Everything a small robot picks up hangs on this turning output. Datum: the tool face, distances measured backward.

- Tool side: ISO 9409-1-31.5-4-M5, that is Ø40, four M5 on Ø31.5 from 45°, a Ø5 dowel hole on the same circle at 0° and a Ø20 pilot recess for a 4 mm spigot.
- A 40 × 50 × 5 shaft seal runs on it between 6 and 11.
- Crossed roller bearing, bore 30, from 14 to 24, with a 0.5 mm shim ahead of its inner ring.
- Behind it come a 2.3 mm clamping ring between two 0.2 mm friction shims, the front one lying inside the bearing's bore, then the gear's thin steel cup: bore Ø11, face at 26.5, six M4 screws on Ø17. The cup must be centred within 0.01 mm of play.
- The gear's grease needs a closable outlet at the front.
- Torque 15 N m peak; load 90 N, 100 mm ahead.
- Tools are changed often; 600 a year.

A seal lip, a precision bearing and often-used threads all ask for steel, so this is C45, turned from both ends. Nickel plating keeps off rust, but the fits stay bare.

The cup decides the accuracy. A Ø10.99 spigot on the flange itself reaches through the clamping ring and centres the cup, with 0.01 mm of play at nominal size. It is ground in one holding with the Ø30 bearing seat, so no error adds up between two pieces. A g5 spigot in the cup's H6 bore would have 0.006 to 0.025 mm of play, up to 0.015 too much. Each spigot is therefore ground to its own cup, 0.002 to 0.01 mm smaller than the measured bore, and the two are kept together; a new cup comes with a new flange. In the largest bore, 11.011 mm, the spigot may measure Ø11.009, so the friction shims' designer is asked for a Ø11.1 bore instead of Ø11.

The Ø40 land runs back 13.5 mm, past the seal, and ends in the shoulder for the shim. The M5 threads are 9 mm deep, so their drill points stop short of that shoulder. Six M4 threads in the back take the cup's screws: 15 N m at 8.5 mm radius is 1.8 kN, well within their grip.

The Ø20 recess is 5 mm deep. An M5 thread in its floor, over a Ø4 way, lets grease and air out.

CAD program (OpenSCAD, mm):

```openscad
// Tool flange.

$fn = 96;
eps = 0.01;

LEAD = 0.5;  // lead-in chamfer
CLOSE = 0.005;  // off the radius of a pilot that centres a strain wave gear (ground to its own cup: 0.002 to 0.01 under the measured bore)
PITCH = [[3, 0.5], [4, 0.7], [5, 0.8], [6, 1], [8, 1.25], [10, 1.5], [12, 1.75]];
TAP_DRILL = [[3, 2.5], [4, 3.3], [5, 4.2], [6, 5], [8, 6.8], [10, 8.5], [12, 10.2]];
POINT = 140;  // drill point
SHIM = 0.5;
GRIP_SHIM = 0.2;  // diamond-coated: doubles the friction under a cup's screws

// The drive's sizes, and its stations along z: the output face is 0 and the motor lies below.
boss_bore = 11;
boss_circle = 17;
boss_count = 6;
boss_m = 4;
boss_depth = 7.8;  // thread for the cup's screws
bearing_bore = 30;
bearing_width = 10;
seal_bore = 40;
land_length = 14;
disc_t = 2.5;
out_pilot = 20;
out_circle = 31.5;
out_count = 4;
out_m = 5;
out_depth = 9;
dowel = 5;
dowel_depth = 6;
race = -land_length - bearing_width;  // the bearing's inner end
boss_z = race - disc_t;  // the cup's output face
spigot_z = boss_z - 2.5;  // the end of the flange's spigot, inside the cup

PILOT_T = 4;
PORT_THREAD = 5;
PORT_DEPTH = 7;
FLANGE_WAY = 4;

flange_nose = -PILOT_T - 1;  // the height of the flange's middle, where its grease plug sits

// The height of a drill's point.
function point_of(d) = d / 2 / tan(POINT / 2);

// A blind hole going down from z = 0, its core drilled deeper than its full width.
module blind_hole(d, depth, core, end) {
    rotate_extrude()
        polygon([
            [0, eps], [d / 2, eps], [d / 2, -depth],
            [core / 2, -depth], [core / 2, -end], [0, -end - point_of(core)]
        ]);
}

// A blind one is drilled three pitches deeper than its thread.
module tapped(m, depth) {
    blind_hole(m, depth, lookup(m, TAP_DRILL), depth + 3 * lookup(m, PITCH));
}

// A dowel hole; a blind one is drilled a little deeper.
module reamed(d, depth) {
    blind_hole(d, depth, d - 0.2, depth + 1);
}

module circle_of(d, count, first = 0) {
    for (k = [0 : count - 1])
        rotate([0, 0, first + 360 * k / count])
            translate([d / 2, 0, 0])
                children();
}

// Its spigot passes the clamp disc and centres the cup; it is ground in one holding with the bearing's seat.
module flange_body() {
    land = seal_bore / 2;
    seat = bearing_bore / 2;
    spigot = boss_bore / 2 - CLOSE;
    pilot = out_pilot / 2;
    shoulder = SHIM - land_length;
    end = race + GRIP_SHIM;

    rotate_extrude()
        polygon([
            [0, flange_nose],
            [pilot, flange_nose],
            [pilot, -LEAD], [pilot + LEAD, 0],
            [land - 1, 0], [land, -1],
            [land, shoulder],
            [seat, shoulder],
            [seat, end + LEAD], [seat - LEAD, end],
            [spigot, end],
            [spigot, spigot_z + LEAD], [spigot - LEAD, spigot_z],
            [0, spigot_z]
        ]);
}

difference() {
    flange_body();

    circle_of(out_circle, out_count, 180 / out_count)
        tapped(out_m, out_depth);

    translate([out_circle / 2, 0, 0])
        reamed(dowel, dowel_depth);

    translate([0, 0, race + GRIP_SHIM])
        rotate([180, 0, 0])
            circle_of(boss_circle, boss_count)
                tapped(boss_m, boss_depth);

    translate([0, 0, flange_nose])
        tapped(PORT_THREAD, PORT_DEPTH);

    translate([0, 0, spigot_z - eps])
        cylinder(d = FLANGE_WAY, h = flange_nose - spigot_z - PORT_DEPTH + eps);
}
```
